Four radiators stand side by side on a transformer, and a steel angle runs across their outer ends, top and bottom, to stop them swaying separately in transport and wind. Where it crosses each header pipe it needs something to be bolted to.

The header is 88.9 mm outside and 80.9 mm inside, full of oil at up to 100 °C. The tank's relief valve opens at 55 kPa, and oil head comes on top. On the side away from the panels, the header has a 28 mm hole ready for your part. The angle is 3 mm thick with a 9 mm hole, and its flat face passes 8 mm from the crown of the pipe. An M8 × 16 bolt comes from outside.

The angle must come off for a radiator change without any loss of oil. Eight headers per transformer; 800 pieces a year.

Oil must stay in when the bolt is out, so the thread is blind. The boss is turned from S235 bar, 28 mm across to fill the header's hole, and welded in round its rim.

The bolt passes 3 mm of angle and needs 13 mm of thread. I tap 16 mm deep, so it clamps before it bottoms. Only 8 mm may stand above the pipe's crown, which is too little for that thread, so the boss is 25 mm long and its other 17 mm go down through the pipe wall into the oil. Under the thread 9 mm of solid steel remain as the seal.

The sunk end takes up 13 mm of the header's 80.9 mm bore at one spot, and oil passes round it.

The flat top gives the angle a 27 mm seat. A 0.5 mm chamfer on its edge and on the hole's mouth takes off the burrs and starts the bolt.

The model, in CadQuery:

```python
"""Tie boss."""

import cadquery as cq

EDGE = 1
BOSS_D = 28
TIE_BOSS_H = 25
TIE_THREAD_L = 16


def socket_post(d, h, hole, depth):
    """A turned post that stands on z = 0, with a blind hole in its top."""
    return (
        cq.Workplane("XY")
        .circle(d / 2)
        .extrude(h)
        .faces(">Z")
        .workplane()
        .hole(hole, depth)
        .faces(">Z")
        .edges()
        .chamfer(EDGE / 2)
    )


result = socket_post(BOSS_D, TIE_BOSS_H, 8, TIE_THREAD_L)
```
